Each microscope has two eyepieces. The barrel is the half that stays still: it plugs into the binocular, and a ring with the lenses screws up and down in it to suit the user's eye. Heights run from the seat on the binocular tube.

- Tube: bore 30.0 mm, 29 mm deep, 35.6 mm outside. A set screw presses on the barrel 5 mm below the seat.
- The image lies 10 mm below the seat and must be framed to 20 mm.
- Lens ring: outside thread with three starts, 7.5 mm lead, 34.0 mm over the crests, which are 1.01 mm wide, and 32.4 at the roots, flanks 30° apart.
- The ring moves 3.2 mm either way. At its lowest, its 38.5 mm head is 17.8 mm above the seat and should be stopped there.
- The upper stop is an M2 screw in the barrel, 15.8 mm above the seat, whose tip runs in a neck of the ring.
- No stray reflections. 6,000 a year.

Everything that matters here is round and shares one axis: the fit in the tube, the field stop and the thread. The barrel is turned from 6061 tube, spigot first, and anodised black against reflections.

The spigot is 29.96 mm across and 20 mm long, a free slip fit. Its wall is 2 mm, which takes the set screw. A web 1 mm thick with a 20 mm opening stands 10 mm under the seat and frames the image. The bore on both sides of it is 26 mm, so only the web limits the view.

Above the seat the body grows to 40 mm. Inside are three helical grooves, 34.1 mm at their floor, with 32.5 mm between them. That leaves 0.05 mm for grease at the crests and roots of the ring's thread, and 0.04 mm at each flank.

The rim ends 17.8 mm above the seat, so the ring's head lands on it and needs no other lower stop. The wall outside the grooves is 2.95 mm thick and holds the cross-tapped M2 thread of the upper stop.

The part in CadQuery (millimetres):

```python
"""Eyepiece barrel. z = 0 is the foot of the spigot, so the seat on the binocular tube lies at z = 20."""

from math import radians, tan
import cadquery as cq

TUBE_D = 30
IMAGE_DEPTH = 10  # ISO 9345: the image lies so far under the seat of the eyepiece
DIOPTRE_LEAD = 7.5
DIOPTRE_STARTS = 3
GROOVE_DEPTH, GROOVE_TIP, GROOVE_ANGLE = 0.8, 1.06, 30
HELICOID_FLOOR_D = 34.1
HELICOID_Z, HELICOID_ANGLE, HELICOID_TURNS = 23, 40, 3
SPIGOT_L = 20
BARREL_L = 37.8
BARREL_D = 40
BORE_D = 26
FIELD_D = 20
SHOULDER_Z = 21.5
EASE = 0.3
DIOPTRE_STOP = (BARREL_D / 2, 0, BARREL_L - 2)  # its screw is also the index for the dioptre ticks on the head of the lens ring
STOP_D, STOP_DEPTH = 2, 4.5

spigot = (TUBE_D - 0.04) / 2
outer = BARREL_D / 2
bore = BORE_D / 2
field = FIELD_D / 2
floor = HELICOID_FLOOR_D / 2
crest = floor - GROOVE_DEPTH
field_low = SPIGOT_L - IMAGE_DEPTH - 0.5
field_high = SPIGOT_L - IMAGE_DEPTH + 0.5

# Turned body, (r, z) up the outside and down the inside, with the edges broken
body = (
    cq.Workplane("XZ")
    .polyline([
        (spigot - EASE, 0), (spigot, EASE),
        (spigot, SPIGOT_L),
        (outer - EASE, SPIGOT_L), (outer, SPIGOT_L + EASE),
        (outer, BARREL_L - EASE), (outer - EASE, BARREL_L),
        (crest + EASE, BARREL_L), (crest, BARREL_L - EASE),
        (crest, SHOULDER_Z),
        (bore + EASE, SHOULDER_Z), (bore, SHOULDER_Z - EASE),
        (bore, field_high),
        (field + EASE, field_high), (field, field_high - EASE),
        (field, field_low + EASE), (field + EASE, field_low),
        (bore, field_low),
        (bore, EASE), (bore + EASE, 0),
    ])
    .close()
    .revolve(360, (0, 0, 0), (0, 1, 0))
)

# One turn of a helicoid groove
flare = tan(radians(GROOVE_ANGLE / 2))
half_tip = GROOVE_TIP / 2
helix = cq.Wire.makeHelix(DIOPTRE_LEAD, DIOPTRE_LEAD, floor)
one_turn = (
    cq.Workplane("XZ")
    .polyline([
        (floor, -half_tip),
        (floor - 1, -half_tip - flare),
        (floor - 1, half_tip + flare),
        (floor, half_tip),
    ])
    .close()
    .sweep(cq.Workplane(obj=helix), isFrenet=True)
)

for k in range(HELICOID_TURNS):
    for start in range(DIOPTRE_STARTS):
        angle = HELICOID_ANGLE + start * 360 / DIOPTRE_STARTS
        body = body.cut(
            one_turn
            .rotate((0, 0, 0), (0, 0, 1), angle)
            .translate((0, 0, HELICOID_Z + k * DIOPTRE_LEAD))
        )

# Radial hole for the stop screw
stop_hole = (
    cq.Workplane("YZ", origin=DIOPTRE_STOP)
    .circle(STOP_D / 2)
    .extrude(-STOP_DEPTH)
)

result = body.cut(stop_hole)
```
